Wet release agent rains on a slide whose guide rods and lead screw must stay clean. A cover is needed that stays still while a carriage frame travels round it.

- It rests on two end plates, 297 wide, 22 thick and 500 apart over their outer faces, with tops at z = 138 and 2 mm chamfers on the top corners.
- M5 threads in the middle of each end plate's thickness: on top at y = ±70, and in both sides at z = 98.
- The moving frame's inner faces lie at y = ±158 and z = 151. Its lower plate passes beneath the cover, with its top at z = 73, and carries blocks that run on the guide rods and lead screw inside the cover, out to y = ±141 and up to z = 127.
- A switch finger, held by an M5 screw, stands on the -y side at z = 98, 469 behind the front face.
- Washers and screw heads stand 6 mm high.
- 300 a year.

The frame surrounds the cover on all four sides, so the cover can only be held at its ends and has to span the gap between them. A channel does this in thin sheet, because its folded sides stiffen the top.

I use 1.5 mm stainless 304, which needs no paint in the wet, cut by laser and folded twice. It is 297 mm wide inside, so it sits directly on the end plates, and their chamfers clear the bends. The sides end at z = 78, at least 5 mm above the frame's lower plate.

Outside it measures 300 mm. With the screw heads on, 2 mm remains at each side of the frame and 5.5 mm above. Inside, the frame's blocks pass the sheet by 7.5 mm at each side and 11 mm at the top. Eight 5.5 mm holes match the end plates' threads. The switch finger has no thick metal behind it, so its hole is 6.4 mm, for a pressed-in M5 nut.

The part in build123d (millimetres):

```python
"""Slide cover. Here z = 0 lies on the end plates' tops, the brief's z = 138, and x = 0 on the front face."""

import math
from functools import cache
from build123d import *

CLEAR = {3: 3.4, 4: 4.5, 5: 5.5, 6: 6.6, 8: 9, 10: 11, 12: 13.5}  # clearance holes, ISO 273
CLINCH_HOLE = {4: 5.4, 5: 6.4, 6: 8.7}
SHEET = 1.5
BEND_R = 1.5
KNEE = SHEET + BEND_R  # outside radius of a bend
SEAT = 1  # depth of the seats that are milled into rolled plate
BASE_L = 500
BASE_W = 297
BASE_T = 20
END_T = 22
END_H = 119
END_XS = (-END_T / 2, -BASE_L + END_T / 2)
END_Z = BASE_T - SEAT
END_TOP = END_Z + END_H
ROD_Z = 98
SKIRT_Z, COVER_SCREW_Y = 78, 70
DOG_X = -469


def polar(r, angle, start=(0, 0)):
    return (start[0] + r * math.cos(math.radians(angle)), start[1] + r * math.sin(math.radians(angle)))


Y = (0, 1, 0)
Z = (0, 0, 1)
NX = (-1, 0, 0)
NY = (0, -1, 0)
DOWN = (Align.CENTER, Align.CENTER, Align.MAX)


def at(point, way=Z, x=None):
    """A place whose z axis points along way."""
    return Location(Plane(origin=point, x_dir=x, z_dir=way))


def on(points, z, way=Z):
    return [at((x, y, z), way) for x, y in points]


HOLE_TABLE = []  # as on a drawing: place, diameter, depth, and what follows the drill (a thread's name or a reamer's size) with its depth


def sink(places, d, depth):
    with Locations(*places):
        Cylinder(d / 2, depth, align=DOWN, mode=Mode.SUBTRACT)


def drill(places, d, depth, then=None, length=0, pointed=False):
    """Where two ways meet, the drill's point is drawn too."""
    sink(places, d, depth)
    if pointed:
        with Locations(*[place * Pos(0, 0, -depth) for place in places]):
            Cone(0, d / 2, 0.3 * d, align=DOWN, mode=Mode.SUBTRACT)
    HOLE_TABLE.extend((place, d, depth, then, length, pointed) for place in places)


def bent(plane, start, heading, thickness, runs):
    """The section of a bent sheet. Its outside runs from start by lengths and (angle, inside radius) turns to the left."""
    with BuildSketch(plane) as section:
        with BuildLine():
            Line(start, polar(thickness, heading + 90, start))
            for run in runs:
                if isinstance(run, tuple):
                    angle, radius = run
                    centre = polar(radius + thickness, heading + 90, start)
                    for r in (radius, radius + thickness):
                        CenterArc(centre, r, heading - 90, angle)
                    heading += angle
                    start = polar(radius + thickness, heading - 90, centre)
                else:
                    for edge in (start, polar(thickness, heading + 90, start)):
                        Line(edge, polar(run, heading, edge))
                    start = polar(run, heading, start)
            Line(start, polar(thickness, heading + 90, start))
        make_face()
    return section.sketch


SQUARE = (90, BEND_R)


@cache
def make_slide_cover():
    half, skirt = BASE_W / 2 + SHEET, END_TOP + SHEET - SKIRT_Z - KNEE
    with BuildPart() as cover:
        extrude(bent(Plane.YZ, (half, SKIRT_Z - END_TOP), 90, SHEET, [skirt, SQUARE, 2 * (half - KNEE), SQUARE, skirt]), BASE_L, dir=NX)
        drill(on([(x, a * COVER_SCREW_Y) for x in END_XS for a in (-1, 1)], SHEET), CLEAR[5], SHEET)
        drill([at((x, half, ROD_Z - END_TOP), Y) for x in END_XS], CLEAR[5], 2 * half)
        drill([at((DOG_X, -half, ROD_Z - END_TOP), NY)], CLINCH_HOLE[5], SHEET)
    return cover.part


result = make_slide_cover()
```
